A slit valve's air cylinder hangs between two side plates. Positions are from its axis, heights from its lower face; 300 a year.

- Air 0.6 MPa. The 60 mm piston, 36 high, travels from 6 to 79, up to a 3 mm bumper ring 49.5 across.
- Rod 40 mm, upward, in a bush 44 across and 20 long. A cam loads it sideways with 3.84 kN at 132.
- Side plates: faces 37 left and right, standing at 121. M6 screws ±22 front to back at 128.5 and 143.5; 8 mm dowels at 128.5.
- Covers: 31 front and back; M3 at 124, 15 left in front, 15 right behind.
- End cap: spigot 5.5 high in a 61 mm bore; M5 at (±33, ±24.5).
- Right: two R1/8 air fittings.
- Left: lock pin at 106, head 16, nose 8, pushed out by opening air; its cap's M4 screws at ±12.5.
- At most 70 front to back, and light.

Weight and the 70 mm depth decide this body. I mill it from 6061-T6 and hard anodise it against wear. The bore and the bush's seat are cut in one chucking, so piston and rod share an axis.

The body is 82 x 65 mm. Its thinnest pressed wall, at the 61 mm mouth, is 2 mm: 0.6 x 30.5 / 2 = 9 MPa. The mouth is wider than the bore so that the piston's ring passes the lower air hole unsqueezed at assembly.

The bush sits from 118 to 138 mm, around the cam's load at 132. Its seat sees 3,840 / (44 x 20) = 4.4 MPa. A rod seal follows above it, inside a 74 x 62 mm neck that carries plates and covers.

The air ports lie 15 mm in front of the axis. There the wall is 15 mm thick at the upper port and 14.4 at the lower, which opens into the mouth; on the axis it is 11 and 10.5, and a port 10 deep would leave 1 and 0.5.

The lock pin's chamber is cut into the left wall. A 2 mm hole brings it opening air.

CAD program (CadQuery, mm):

```python
"""Cylinder. Heights count from the end cap's underside."""

import cadquery as cq

PITCH = {3: 0.5, 4: 0.7, 5: 0.8, 6: 1, 8: 1.25, 10: 1.5}
TAP_DRILL = {3: 2.5, 4: 3.3, 5: 4.2, 6: 5, 8: 6.8, 10: 8.5}


def four(x, y):
    return [(x, y), (-x, y), (-x, -y), (x, -y)]


DEPTH = 65
BONNET_Z = 304
INNER_W = 74
PLATE_Z = 128
PLATE_H = BONNET_Z - PLATE_Z
NECK_SCREWS = [(y, z) for y in (-22, 22) for z in (7.5, 22.5)]
NECK_THREAD = 12
DOWEL_D, DOWEL_L, NECK_DOWEL_Z = 8, 20, 7.5  # ISO 8735; they locate each side plate on the cylinder
COVER_Y = 31
COVER_SCREWS = [(15, 85), (-15, -85)]
COVER_Z = PLATE_Z + PLATE_H / 2
COVER_THREAD = 9
CYLINDER_W, CAP_T, PORT_Y, PORT_ZS = 82, 7, -15, (118.5, 14.5)
NECK_H, BORE, CEILING_Z = 29, 60, 122.5
MOUTH_D, MOUTH_Z = 61, 16.5  # the piston's ring passes the lower airway unsqueezed
PORT_D = 9.73
PORT_DRILL = 8.6
PORT_THREAD = 7.5
PORT_DEPTH = 10
AIRWAY_D = 3
AIRWAY_L = 22
ROD_D = 40
BUSH_D = 44
BUSH_L = 20
THROAT_D = 40.3
ROD_SEAL_Z = 151
AIR_GROOVE = (4.6, 3)
BUMPER_SEAT = 50
BUMPER_SUNK = 2.5
BUSH_Z = CEILING_Z + BUMPER_SUNK
CAP_SCREWS = four(33, 24.5)
CAP_THREAD = 11
CYLINDER_BORE = [(MOUTH_D / 2 + 0.4, CAP_T), (MOUTH_D / 2, CAP_T + 1.5), (MOUTH_D / 2, MOUTH_Z), (BORE / 2, MOUTH_Z + 2), (BORE / 2, CEILING_Z),
                 (BUMPER_SEAT / 2, CEILING_Z), (BUMPER_SEAT / 2, BUSH_Z), (BUSH_D / 2 + 0.4, BUSH_Z), (BUSH_D / 2, BUSH_Z + 1.5),
                 (BUSH_D / 2, BUSH_Z + BUSH_L), (THROAT_D / 2, BUSH_Z + BUSH_L), (THROAT_D / 2, PLATE_Z + NECK_H)]
LOCK_Z = 113
LOCK_SCREWS = (-12.5, 12.5)
LOCK_THREAD = 9
LOCK_D = 16
LOCK_DEPTH = 7.5
LOCK_TRAVEL = 3
LOCK_MOUTH, LOCK_LEAD = 16.8, 30  # the lead-in for the pin's ring, and its angle to the axis
NOSE_D = 8
LOCK_AIRWAY_Y = 6
LOCK_AIRWAY_D = 2
LOCK_WALL = (CYLINDER_W - BORE) / 2
LOCK_L = LOCK_WALL + LOCK_TRAVEL


def bore(body, face, points, d, depth):
    return body.copyWorkplane(face).pushPoints(points).hole(d, depth)


def tapped(body, face, points, size, thread):
    """A blind thread, drilled two pitches deeper."""
    body = bore(body, face, points, size, thread)
    return bore(body, face, points, TAP_DRILL[size], thread + 2 * PITCH[size])


def reamed(body, face, points, d, depth):
    """A blind H7 hole, drilled 1 deeper."""
    body = bore(body, face, points, d, depth)
    return bore(body, face, points, d - 0.2, depth + 1)


top, (groove, deep) = PLATE_Z + NECK_H, AIR_GROOVE

body = (
    cq.Workplane("XY", origin=(0, 0, CAP_T))
    .rect(CYLINDER_W, DEPTH)
    .extrude(PLATE_Z - CAP_T)
    .union(cq.Workplane("XY", origin=(0, 0, PLATE_Z)).rect(INNER_W, 2 * COVER_Y).extrude(NECK_H))
)
body = body.cut(
    cq.Workplane("XZ")
    .polyline([(0, CAP_T), *CYLINDER_BORE, (0, top)])
    .close()
    .revolve(360, (0, 0, 0), (0, 1, 0))
)
body = body.cut(
    cq.Workplane("XY", origin=(0, 0, ROD_SEAL_Z - groove / 2)).circle(ROD_D / 2 + deep).extrude(groove)
)

port_face = cq.Workplane("YZ", origin=(CYLINDER_W / 2, 0, 0))
ports = [(PORT_Y, z) for z in PORT_ZS]
body = bore(body, port_face, ports, PORT_D, PORT_THREAD)
body = bore(body, port_face, ports, PORT_DRILL, PORT_DEPTH)
body = bore(body, port_face, ports, AIRWAY_D, AIRWAY_L)

# local x runs up, local y along the part's y
lock_face = cq.Workplane("ZY", origin=(-CYLINDER_W / 2, 0, LOCK_Z))
body = body.copyWorkplane(lock_face).pushPoints([(0, 0)]).cskHole(LOCK_D, LOCK_MOUTH, 2 * LOCK_LEAD, LOCK_DEPTH)
body = bore(body, lock_face, [(0, 0)], NOSE_D, LOCK_L)
body = bore(body, lock_face, [(0, LOCK_AIRWAY_Y)], LOCK_AIRWAY_D, LOCK_L)
body = tapped(body, lock_face, [(0, y) for y in LOCK_SCREWS], 4, LOCK_THREAD)

cap_face = cq.Workplane(cq.Plane((0, 0, CAP_T), (1, 0, 0), (0, 0, -1)))
body = tapped(body, cap_face, CAP_SCREWS, 5, CAP_THREAD)

for side in (-1, 1):
    neck_face = cq.Workplane(cq.Plane((side * INNER_W / 2, 0, PLATE_Z), (0, side, 0), (side, 0, 0)))
    body = tapped(body, neck_face, NECK_SCREWS, 6, NECK_THREAD)
    body = reamed(body, neck_face, [(0, NECK_DOWEL_Z)], DOWEL_D, DOWEL_L / 2)
    # the front (-1) or back (1) cover's lower screw
    cover_face = cq.Workplane(cq.Plane((0, side * COVER_Y, COVER_Z), (-side, 0, 0), (0, side, 0)))
    body = tapped(body, cover_face, [COVER_SCREWS[1]], 3, COVER_THREAD)

result = body
```
